The user slides this knob to choose off, auto or on, a few times a day, in a dry room. We need 200,000 a year in the ivory of the face around it.

Take the back of that face as z 0, outwards positive, and the middle position as x 0, y 0; sizes in mm. The face is 1.2 thick and has a window 10 wide (x) by 7.6 high. Behind it a bought switch offers a stem 2 square, ending at z −0.8. The stem moves 2 either way along x, with its own detents and end stops. The next wall behind is at z −5.1.

The knob must move the stem, stay captive, and never open a gap into the works at either end of its travel. A thumb should find it without looking.

The stem already has detents and stops, so the knob only has to cover, grip and carry. It is one ABS V0 moulding, parted under its flange.

The flange lies behind the face and keeps the knob captive. It is 15.2 mm wide: at either end of the 2 mm travel it still overlaps the window by 15.2/2 − 2 − 5 = 0.6 mm. It is 9.2 mm high, 0.8 mm beyond the window above and below.

The grip is 5 mm wide, which leaves 0.5 mm free beyond the travel at each side, and 7 mm high in the 7.6 mm window. It rises 5.3 mm from the back of the face and narrows to a ridge with a fine groove, which the thumb can feel.

A 4.4 mm square hub runs back to within 0.1 mm of the wall behind. Its socket starts at 2.2 mm square, narrows slightly with draft, and slips over about 4.2 mm of the stem.

CAD program (CadQuery, mm):

```python
"""Selector knob. The back of the face, z 0 in the brief, lies at z 7.3 here."""

import cadquery as cq

WALL, PLAY, DRAFT = 1.2, 0.2, 0.6
FRAME_T = 1
LID_TOP = FRAME_T + WALL
FACE_Z = 8.5
SELECTOR_WINDOW = (10, 7.6)
SELECTOR_STEP = 2
KNOB_W = 5
KNOB_L = 7
KNOB_TOP = 12.6
STEM_W = 2
FACE_BACK = FACE_Z - WALL
KNOB_FLANGE = (FACE_BACK - WALL, FACE_BACK - 0.1)


def mirrored(half):
    """A whole profile from its right half."""
    return [*half, *[(-x, z) for x, z in reversed(half)]]


def rounded(x, y, r):
    """A rectangle with corners r."""
    return cq.Sketch().rect(x, y).vertices().fillet(r)


back, flange = KNOB_FLANGE

plate = (
    cq.Workplane("XY", origin=(0, 0, back))
    .placeSketch(rounded(SELECTOR_WINDOW[0] + 2 * SELECTOR_STEP + 1.2, SELECTOR_WINDOW[1] + 1.6, 0.5))
    .extrude(flange - back, taper=DRAFT)
)

half = [(KNOB_W / 2, flange), (KNOB_W / 2, FACE_Z + 1), (1.3, KNOB_TOP), (0.4, KNOB_TOP), (0.2, KNOB_TOP - 0.3)]
ends = cq.Workplane("XY", origin=(0, 0, flange)).rect(10, KNOB_L).extrude(KNOB_TOP - flange, taper=2)
grip = cq.Workplane("XZ").polyline(mirrored(half)).close().extrude(5, both=True).intersect(ends)

# sketched at the back of the flange, drawn in towards the wall behind
stem = (
    cq.Workplane("YX", origin=(0, 0, back))
    .placeSketch(rounded(STEM_W + 2 * WALL, STEM_W + 2 * WALL, 0.5))
    .extrude(back - (LID_TOP + 0.1), taper=DRAFT)
)

# slips over the switch's stem
socket = (
    cq.Workplane("XY", origin=(0, 0, LID_TOP + 0.1))
    .rect(STEM_W + PLAY, STEM_W + PLAY)
    .extrude(KNOB_TOP - 1.6 - (LID_TOP + 0.1), taper=DRAFT)
)

result = plate.union(grip).union(stem).cut(socket)
```
